An actuator's Ø20 rod leaves its tube through this cap, which must keep out water jets and dirt.

From the tube's end face and axis (mm):
- Tube 30 × 29, corners R12 at +x+y and −x−y, R3.6 at the others. Tapped M4 at (−11.4, 10.9) and (11.4, −10.9), 12.5 deep; screws M4 × 16 with Ø7 heads.
- A gasket 1.2 thick between cap and tube, to be squeezed to 0.9 and no further.
- Rod bush, Ø23.15, sits in the tube's 23.2 bore, stands 2.1 out of it and must centre the cap. Its two lugs, 0.85 thick, rest on the tube's end.
- Rod seal with wiper, 20 × 25 × 3, flexible enough to fold in.
- Fully in, against its hard stop, the rod's end fitting comes to 10.6 ahead of the tube.

Side loads on the rod are small, and no thrust reaches the cap. Outdoors, −40 to 85 °C; 40,000 a year.

Seal and bush must share one axis, while the rest is only shape. So the cap is die-cast in A380, and its bush's bore, seal groove and screw holes are cut in one set-up. Powder coating follows, with the bore, groove, screw holes and the whole rear face, pads included, masked: a coat is some 0.08 mm thick, while the bush has only 0.05 mm of play across its diameter, and the pads must meet the tube bare. Beside the pads, a coat would cut the 0.9 mm joint to 0.82 mm, too tight for the gasket and for the bush's 0.85 mm lugs.

It is 7.8 mm thick. With the 0.9 mm joint it ends 8.7 mm ahead of the tube, 1.9 mm short of the end fitting at its hard stop.

Two cast pads, 0.9 mm high round the screws, meet the tube metal to metal and set the gasket's squeeze. From the front, a 20.6 mm mouth clears the rod. Then comes a closed groove, 25 mm across and 3.2 mm long, so the rod cannot drag the seal out either way. Behind it, a 23.2 mm bore takes 1.2 mm of the bush, which centres the cap on the tube.

The screw heads sit 2.1 mm deep in recesses that are open at the corners, so water drains. An M4 × 16 then has 9.4 mm in the tube.

The model, in CadQuery:

```python
"""Front cap. Origin on its front face. The rod's seal lies in a closed groove, ahead of a bore that the rod's bush centres on the tube."""

import cadquery as cq

GASKET_GAP = 0.9
EDGE_BLEND = 0.6
TUBE_W, TUBE_H, TUBE_BROAD_R, TUBE_TIGHT_R = 30, 29, 12, 3.6
TUBE_SCREWS = [(s * (TUBE_TIGHT_R - TUBE_W / 2), s * (TUBE_H / 2 - TUBE_TIGHT_R)) for s in (1, -1)]
TUBE_BORE = 23.2
CAP_T, CAP_RECESS, CAP_BORE, CAP_LIP, CAP_MOUTH = 7.8, 2.1, 25, 3.3, 20.6
CAP_HOLE = 4.3
SEAL_GROOVE = 3.2
CAP_STOP = (0.8, 7.4, 0.7)


def turned(profile):
    """The half section of a round piece about Z, through (radius, z)."""
    return cq.Workplane("XZ").polyline(profile).close().revolve(360, (0, 0, 0), (0, 1, 0))


def cap_stops(z):
    """Two pads round the screws, inside the gasket's rim, at which cap and tube meet metal to metal.."""
    reach, width, inset = CAP_STOP
    pads = cq.Workplane("XY")
    for (x, y), angle in zip(TUBE_SCREWS, (135, -45)):
        pad = (
            cq.Workplane("XY")
            .box(6, width, GASKET_GAP, centered=(False, True, False))
            .edges("|Z")
            .fillet(0.5)
            .translate((-reach, 0, 0))
            .rotate((0, 0, 0), (0, 0, 1), angle)
            .translate((x, y, z))
        )
        pads = pads.add(pad)
    return tube_outline(z, -inset).extrude(GASKET_GAP).intersect(pads.combine())


def tube_outline(z=0.0, grow=0.0):
    """Two broad and two tight corners."""
    x, y, broad, tight = TUBE_W / 2 + grow, TUBE_H / 2 + grow, TUBE_BROAD_R + grow, TUBE_TIGHT_R + grow
    return (
        cq.Workplane("XY", origin=(0, 0, z))
        .moveTo(x - broad, y)
        .lineTo(tight - x, y)
        .tangentArcPoint((-x, y - tight), relative=False)
        .lineTo(-x, broad - y)
        .tangentArcPoint((broad - x, -y), relative=False)
        .lineTo(x - tight, -y)
        .tangentArcPoint((x, tight - y), relative=False)
        .lineTo(x, y - broad)
        .tangentArcPoint((x - broad, y), relative=False)
        .close()
    )


machined = True

pilot, groove_z = TUBE_BORE / 2, CAP_LIP + SEAL_GROOVE
body = cq.Solid.makeLoft([tube_outline(0, -0.25).val(), tube_outline(CAP_T).val()])
cap = cq.Workplane(obj=body).faces("<Z").edges().fillet(EDGE_BLEND)
for x, y in TUBE_SCREWS:
    recess = cq.Sketch().rect(7.3 + abs(x) * 0.6, 7.3 + abs(y) * 0.6).vertices().fillet(3.65)
    cap = cap.cut(
        cq.Workplane("XY", origin=(x * 1.3, y * 1.3, CAP_RECESS))
        .placeSketch(recess)
        .extrude(-CAP_RECESS, taper=-6)
    )
cap = cap.union(cap_stops(CAP_T))
cap = cap.cut(turned([(0, 0), (CAP_MOUTH / 2 + 0.3, 0), (CAP_MOUTH / 2, CAP_LIP), (pilot - 0.45, CAP_LIP), (pilot - 0.2, CAP_T), (0, CAP_T)]))
if machined:
    cap = cap.cut(turned([(0, CAP_LIP), (CAP_BORE / 2, CAP_LIP), (CAP_BORE / 2, groove_z), (pilot, groove_z), (pilot, CAP_T), (0, CAP_T)]))
    cap = cap.cut(cq.Workplane("XY").pushPoints(TUBE_SCREWS).circle(CAP_HOLE / 2).extrude(CAP_T + GASKET_GAP))

result = cap
```
